- Covers the auxiliary contacts on the front of a contactor. Half of them carry 230 V, and must be out of a 12 mm test finger's reach.
- Datum: centre of the flat front it stands on, heights from there, mm.
- Contactor: 70 wide, with a like one hard against it. Tapping screws of 2.9 at (±17,±35) hold this part and the covers below it.
- Auxiliary terminals: M3 screws with 5.6 heads at (±22.5,±8.5). Heads end at 8.4 on the left and 17.4 on the right. Their wires, with fork lugs, leave up and down, and are fitted with this part in place.
- Two moving posts, 8.4 x 7, at x ±8.5. They end at 22 with the contactor open and 16 with it shut; an electrician must be able to see which.
- Closed cabinet, 53 °C. Each panel has two contactors, so 4,000 a year.

Wiring is done with the cap on, so it needs openings, and each must stay below the 12 mm finger. Four 6 mm holes in the roof let a screwdriver through to the M3 heads. Four slots in the end walls let the fork lugs in. They are 6.8 mm wide at the top and 8.8 mm at the rim.

Core and cavity shut on each other along the slots' edges, which lean 3 degrees so that they don't scrape. 

The cap is 23 mm high with a 1.6 mm roof, so the posts reach into it. Two windows with 0.4 mm round each post let them show: 1 mm below the surface is open, 7 mm is shut.

A width of 68 mm keeps it clear of the next contactor's cap. Four ears, 2 mm thick, reach out to the screws. Flame-retardant, glass-filled polyamide suits live parts, and 4,000 a year pays for the mould.

The model, in build123d:

```python
"""Contactor cap. Covers the auxiliary contacts; the moving posts show in two windows. The flat front it stands on is at z = 91 here, not 0"""

from math import radians, tan
from build123d import *

CUT = Mode.SUBTRACT
ROOT = 0.5
SHUT_OFF = 3  # the lean of a notch in a moulding's wall, along whose edges core and cavity shut on each other
SCREW_HOLE = 3.2
POLE_PITCH = 17
POLES = [(i - 1.5) * POLE_PITCH for i in range(4)]
SHOULDER = 91
WALL = 2
NOSE, NOSE_TOP, NOSE_WALL, NOSE_EAR, NOSE_HOLE = (68, 45), 114, 1.6, 8, 6
COLUMNS = (POLE_PITCH, 35)
POST = 8.4
POST_DEEP = 7
AUX_SCREWS = (22.5, 8.5)
BREAK_Z = 104.5
WIRE_SLOT, WIRE_SLOT_TOP = 6.8, BREAK_Z + 6


def corners(x, y):
    return [(i * x, j * y) for j in (1, -1) for i in (-1, 1)]


def grown(size, by):
    return size[0] + 2 * by, size[1] + 2 * by


def rectangle(width, height, radius=0):
    with BuildSketch() as shape:
        RectangleRounded(width, height, radius) if radius else Rectangle(width, height)
    return shape.sketch


def disc(diameter):
    with BuildSketch() as shape:
        Circle(diameter / 2)
    return shape.sketch


def prism(sketch, start, end, at=((0, 0),), draft=0, mode=Mode.ADD, blend=0):
    """Extrudes a sketch from one level to another at each place, narrowing by the draft as it goes; blend rounds its far end."""
    solid = extrude(sketch, abs(end - start), dir=(0, 0, 1), taper=draft, mode=Mode.PRIVATE).solid()
    if blend:
        solid = solid.fillet(blend, solid.edges().group_by(Axis.Z)[-1])
    with Locations(*[(x, y, start) for x, y in at]):
        add(solid if end > start else solid.mirror(Plane.XY), mode=mode)


def notch(size, rim, end, at, mode=CUT):
    """A notch in a moulding's rim. It has that size at its end, and widens toward the rim."""
    prism(rectangle(*grown(size, abs(end - rim) * tan(radians(SHUT_OFF)))), rim, end, at, SHUT_OFF, mode)


def wire_slots(mode=Mode.ADD):
    notch((WIRE_SLOT, NOSE[1]), SHOULDER, WIRE_SLOT_TOP, [(side * AUX_SCREWS[0], 0) for side in (1, -1)], mode)


ear = COLUMNS[1] - NOSE[1] / 2 + NOSE_WALL + NOSE_EAR
with BuildPart() as cap:
    prism(rectangle(*NOSE, 3), SHOULDER, NOSE_TOP, draft=1)
    fillet(cap.edges().group_by(Axis.Z)[-1], 1)
    prism(rectangle(NOSE_EAR, ear, 3), SHOULDER, SHOULDER + WALL, corners(COLUMNS[0], COLUMNS[1] + (NOSE_EAR - ear) / 2))
    prism(rectangle(*grown(NOSE, -NOSE_WALL), 1.5), SHOULDER, NOSE_TOP - NOSE_WALL, draft=1, mode=CUT, blend=ROOT)
    prism(disc(SCREW_HOLE), SHOULDER, SHOULDER + WALL, corners(*COLUMNS), mode=CUT)
    wire_slots(CUT)
    prism(disc(NOSE_HOLE), NOSE_TOP - NOSE_WALL, NOSE_TOP, corners(*AUX_SCREWS), mode=CUT)
    prism(rectangle(POST + 0.8, POST_DEEP + 0.8), NOSE_TOP - NOSE_WALL, NOSE_TOP, [(x, 0) for x in POLES[1:3]], mode=CUT)

result = cap.part
```
